- Covers the open front of a peristaltic pump on a spraying drone, and keeps the two hose fittings in place.
- Datum: the drive axis and the housing's rim.
- The rim's outside is a half circle of 48.5 mm radius that runs on straight to a port wall, 53.5 mm from the axis. Near that wall it is 100 mm wide.
- Screw bosses, 9.9 mm across, for 3.5 mm tapping screws: at ±53 mm across and 40 toward the ports, and at ±37 across and 37 away from them.
- At ±36 mm the port wall has notches, 13 to 13.8 mm wide and open at the rim. In each lies a fitting's 12.9 mm neck, its axis 21 mm below the rim, between collars 49.85 and 53.35 mm from the drive axis.
- Moving parts come within 1.8 mm of the rim.
- The hoses tug at the fittings. Wash jets, chemicals.
- 20,000 a year.

The fittings can leave their notches only toward the rim, so the lid itself can lock them. That makes it a plate with two tongues, moulded in one piece in PA6-GF30, which stands the tugging of the hoses.

The plate is 3 mm thick and follows the rim's outside, with a round pad of 12 mm over each boss and 4 mm holes for the screws. It is flat inside, so the 1.8 mm over the moving parts stays free.

Each tongue is 14.5 mm long: 21 mm down to the neck's axis, less its radius of about 6.5. It ends just on the neck, with hardly any play. At 12.4 mm it is narrower than the notch, and at 2.6 mm thick it fits between the fitting's collars. With 1° of draft it leaves the mould and finds its way into the notch. The liquid stays in the tube, and though wash water can get in beside the tongues, the rollers' bearings and the motor's shaft have seals of their own, so the lid has no gasket.

The model, in FreeCAD:

```python
"""Pump lid. Drawn upside down, about the drive axis: its outside lies on z = 0 and the housing's rim on z = 3. Two tongues hold the hose fittings in their notches."""

import math

import FreeCAD as App
import Part
from FreeCAD import Vector

RACE_R = 45
PORT_WALL = 50
PUMP_H = 43
PUMP_WALL = 3
PUMP_TUBE_D = 18
PUMP_TUBE_Z = 22
PUMP_TUBE_R = RACE_R - PUMP_TUBE_D / 2
CLAMP_ROOM = 1.5
LID_SCREWS = [(s * x, y) for x, y in ((53, 40), (37, -37)) for s in (1, -1)]


def arc(x, y, z, radius, start):
    """A quarter circle about a point, counterclockwise from the start angle."""
    return Part.makeCircle(radius, Vector(x, y, z), Vector(0, 0, 1), start, start + 90)


def panel(size, radius, z=0, at=(0, 0)):
    """The outline of a rectangle with rounded corners."""
    dx, dy = size[0] / 2 - radius, size[1] / 2 - radius
    corners = [
        arc(at[0] + sx * dx, at[1] + sy * dy, z, radius, start)
        for sx, sy, start in ((1, 1, 0), (-1, 1, 90), (-1, -1, 180), (1, -1, 270))
    ]
    edges = []
    for corner, following in zip(corners, corners[1:] + corners[:1]):
        edges += [corner, Part.makeLine(corner.Vertexes[-1].Point, following.Vertexes[0].Point)]
    return Part.Wire(edges)


PUMP_PORTS = [(PUMP_TUBE_R, PUMP_TUBE_Z), (-PUMP_TUBE_R, PUMP_TUBE_Z)]
UNION_NECK = 13


def race(grow, z):
    """The pump's room: a half-round track that runs on straight to the port wall, and widens there for the tube's clamps."""
    side = RACE_R + grow
    wide = side + CLAMP_ROOM
    top = PORT_WALL + grow
    bend = side - 0.05
    corner = 1 + grow
    right = [(side, bend - side), (side, PORT_WALL - 26), (wide, PORT_WALL - 16), (wide, top - corner)]
    return Part.Face(Part.Wire([
        arc(side - bend, bend - side, z, bend, 270),
        Part.makePolygon([Vector(x, y, z) for x, y in right]),
        arc(wide - corner, top - corner, z, corner, 0),
        Part.makeLine(Vector(wide - corner, top, z), Vector(corner - wide, top, z)),
        arc(corner - wide, top - corner, z, corner, 90),
        Part.makePolygon([Vector(-x, y, z) for x, y in reversed(right)]),
        arc(bend - side, bend - side, z, bend, 180),
        Part.makeLine(Vector(bend - side, -side, z), Vector(side - bend, -side, z)),
    ]))


lid = race(PUMP_WALL + 0.4, 0).extrude(Vector(0, 0, PUMP_WALL))
added = [Part.makeCylinder(6, PUMP_WALL, Vector(x, y, 0)) for x, y in LID_SCREWS]
for x, z in PUMP_PORTS:
    height = PUMP_H - z - UNION_NECK / 2
    inset = height * math.tan(math.radians(1))
    at = (x, PORT_WALL + 1.7)
    added.append(Part.makeLoft([
        panel((UNION_NECK - 0.6, 2.6), 1, PUMP_WALL, at),
        panel((UNION_NECK - 0.6 - 2 * inset, 2.6 - 2 * inset), 1 - inset, PUMP_WALL + height, at),
    ], True, True))
lid = lid.multiFuse(added).removeSplitter()

holes = [Part.makeCylinder(4 / 2, PUMP_WALL + 2, Vector(x, y, -1)) for x, y in LID_SCREWS]
result = lid.cut(holes)
Part.show(result)
```
